This is the padding for the inner side of a child's right foot and leg in a hard jumping boot; it meets the outer side's padding at the boot's middle plane, where the two are joined. The foot is 200 to 210 mm long. The shell's cavity is about 244 mm long, and 74 mm wide round the leg. Its floor is level under the ball of the foot and rises 12 degrees toward the heel. Measured from the level floor, the hard cuff ends 195 mm up at the back, and its edge must not cut into the leg. A 3 mm insole lies on top, and a separate padded tongue fills the opening over instep and shin. The landing load of 900 N passes through the sole, and the foot should sit low. It gets warm and damp with use. 40,000 a year.

Soft against the leg and shaped to the shell: that is foam with mesh cloth laminated on, pressed hot in a two-part mould. Splitting the padding at the middle plane leaves this half open toward the seam, so it comes straight out of the mould and can be sewn flat edge to edge.

The outside follows the shell's cavity with 0.1 mm to spare. The sides are 7.8 mm thick, which leaves about 58 mm for the leg and 228 mm in length, 18 mm more than the longest foot. Under the foot the foam is only 3.5 mm, because every millimetre there lifts the child by as much.

The top edge carries a padded roll 11 mm thick. At the back it stands some 35 mm above the hard cuff, so the leg leans on foam and not on the edge. The front is cut away for the tongue.

The model, in FreeCAD:

```python
"""Inner liner. x runs toward the toe and z up; the level floor lies at z = 158, the boot's middle plane at y = 0."""

import FreeCAD as App
import Part
from FreeCAD import Vector
from math import cos, hypot, pi, radians, sin, tan

LAST = [(118, 149, 121, 185.5, 29, 3.4, 2.3, 0.42), (100, 148.5, 102.5, 197, 39.5, 4, 2.3, 0.4), (78, 148.5, 84, 207, 45.5, 4.6, 2.3, 0.38),
        (52, 150.5, 67, 215, 47.5, 4.8, 2.3, 0.38), (23, 156, 54, 221, 45.5, 4.8, 2.3, 0.4), (-8, 164, 44, 227, 42.5, 4.6, 2.3, 0.42),
        (-40, 172, 38, 233, 40, 4.3, 2.3, 0.45), (-69, 177.5, 35.5, 238, 39.5, 3.9, 2.3, 0.48), (-93, 181, 34.5, 242, 39.5, 3.4, 2.4, 0.5),
        (-109.5, 185, 34.5, 246, 39.5, 3, 2.4, 0.5), (-112.5, 200, 35, 250, 39.5, 2.8, 2.5, 0.5), (-110, 215, 35.5, 255, 39.5, 2.6, 2.5, 0.5),
        (-102.5, 232, 36, 261, 39.5, 2.4, 2.6, 0.5), (-90.5, 252, 37, 270, 39.5, 2.4, 2.6, 0.5), (-80.5, 275, 38, 284, 39.5, 2.4, 2.7, 0.5),
        (-74.5, 300, 38.5, 302, 39.5, 2.4, 2.7, 0.5), (-73, 329, 40, 328, 39.5, 2.4, 2.7, 0.5), (-70.5, 360, 42, 360, 39.5, 2.4, 2.7, 0.5),
        (-66.5, 400, 45, 400, 39.5, 2.4, 2.7, 0.5)]
TOE_X = 136.5
FOOTBED = (55, 158)
FOOTBED_SLOPE = 12
FOOTBED_R = 150
LINER_OUT = 2.7
LINER_IN = 10.5
LINER_DROP = 7
LINER_SOLE = 3.5
RIM = [(-61, 383), (-57, 381.5), (-48, 377), (-34, 362.5), (-22, 352), (-9, 344.5), (5, 339), (14, 335), (19.5, 326), (19.5, 312), (17.5, 298)]
THROAT, ROLL_D, ROLL_INSET = [(16, 282), (14.5, 263), (17, 246), (24, 229), (33, 216)], 11, 7


def ring(back, front, half, n_back=2, n_front=2, mid=0.5):
    """Half a section of the boot, from its back round one side to its front."""
    centre, points = back + (front - back) * mid, []
    for k in range(17):
        c, s = cos(k * pi / 16), sin(k * pi / 16)
        end, n = (back, n_back) if c > 0 else (front, n_front)
        r = 0.1 + 0.9 * (abs(c) ** n + abs(s) ** n) ** (-1 / n)
        points.append(centre + (end - centre) * (r * abs(c)) + Vector(0, half * r * s, 0))
    return points


def inset_rows(rows, inset, drop=0):
    """The rows of a layer so far inside them; under the foot it lies lower by drop."""
    out = []
    for a, r, b in zip([rows[0], *rows], rows, [*rows[1:], rows[-1]]):
        back, front = (Vector(b[i + 1] - a[i + 1], 0, a[i] - b[i]) for i in (0, 2))
        flare = hypot(1, 2 * (b[4] - a[4]) / (back.Length + front.Length))
        back.normalize()
        front.normalize()
        out.append((Vector(r[0], 0, r[1]) + back * (inset - drop * max(back.z, 0) ** 2),
                    Vector(r[2], 0, r[3]) - front * inset, r[4] - inset * flare, *r[5:]))
    return out


def skin(rows):
    """A smooth solid over the rows."""
    rings = [ring(*r) for r in rows]
    fine = [rings[0]]
    for a, b, c in zip(rings, rings[1:], rings[2:]):
        fine += [[(p + q) * (1 / 2) for p, q in zip(a, b)], [(p + q * 6 + r) * (1 / 8) for p, q, r in zip(a, b, c)]]
    surface = Part.BSplineSurface()
    surface.approximate(Points=fine + [rings[-1]], DegMin=3, DegMax=3, Continuity=2, Tolerance=0.05, ParamType="ChordLength")
    flank = surface.toShape()
    middle = Vector(0, 0, 0), Vector(0, 1, 0)
    ends = [Part.Face(Part.Wire([e, e.mirror(*middle)])) for e in flank.Edges if e.CenterOfMass.y > 0.1]
    shell = Part.Compound([flank, flank.mirror(*middle), *ends])
    shell.sewShape()
    solid = Part.Solid(shell.Shells[0])
    if not solid.isValid():
        solid.fix(1e-7, 1e-7, 1e-7)
    return solid


def last(inset=0, drop=0):
    """The shell's outside with its round toe, or a layer so far inside it."""
    rows = inset_rows(LAST, inset, drop)
    back, front, half, *form = rows[0]
    centre = (back + front) * 0.5
    ahead = Vector(TOE_X - inset - centre.x, 0, 0)
    toe = [(centre + (back - centre) * f + ahead * g, centre + (front - centre) * f + ahead * g, half * f, *form) for f, g in ((0.1, 1), (0.35, 0.96), (0.7, 0.68))]
    return skin(toe + rows)


def footbed(lift):
    """All that lies above the floor inside the boot, raised by lift."""
    x, z = FOOTBED[0] + lift * tan(radians(FOOTBED_SLOPE / 2)), FOOTBED[1] + lift
    outline = [(x, z), (x + 100, z), (x + 100, 420), (x - 180, 420), (x - 180, z + 180 * tan(radians(FOOTBED_SLOPE))), (x, z)]
    profile = Part.makePolygon([Vector(px, 70, pz) for px, pz in outline])
    body = Part.Face(profile).extrude(Vector(0, -140, 0))
    bend = min(body.Edges, key=lambda e: (e.CenterOfMass - Vector(x, 0, z)).Length)
    return body.makeFillet(FOOTBED_R - lift, [bend])


def roll(body, line, d):
    """A padded edge that follows a side outline over the face of a body, from one side round the middle to the other."""
    half = []
    for x, z in line[1:]:
        inside = Part.makeLine(Vector(x, 0, z), Vector(x, 70, z)).common(body)
        half.append(Vector(x, max(v.Y for v in inside.Vertexes), z))
    curve = Part.BSplineCurve()
    curve.interpolate([Vector(p.x, -p.y, p.z) for p in half[::-1]] + [Vector(line[0][0], 0, line[0][1])] + half)
    path = curve.toShape()
    start = path.FirstParameter
    circle = Part.makeCircle(d / 2, path.valueAt(start), path.tangentAt(start))
    return Part.Wire([path]).makePipeShell([Part.Wire([circle])], True, False)


def make_inner_liner():
    curve = Part.BSplineCurve()
    curve.interpolate([Vector(x, 70, z) for x, z in [(-75, 389), *RIM[1:], *THROAT]])
    sides = Part.makePolygon([Vector(x, 70, z) for x, z in [THROAT[-1], (70, 250), (70, 420), (-75, 420), (-75, 389)]])
    opening = Part.Face(Part.Wire([curve.toShape(), *sides.Edges])).extrude(Vector(0, -140, 0))
    one_side = Part.makeBox(400, 100, 500, Vector(-200, 0.02, 0))
    return (
        last(LINER_OUT)
        .common(footbed(0))
        .cut(opening)
        .cut(last(LINER_IN, LINER_DROP).common(footbed(LINER_SOLE)))
        .fuse(roll(last(ROLL_INSET), RIM, ROLL_D))
        .common(one_side)  # the middle seam
    )


result = make_inner_liner()
Part.show(result)
```
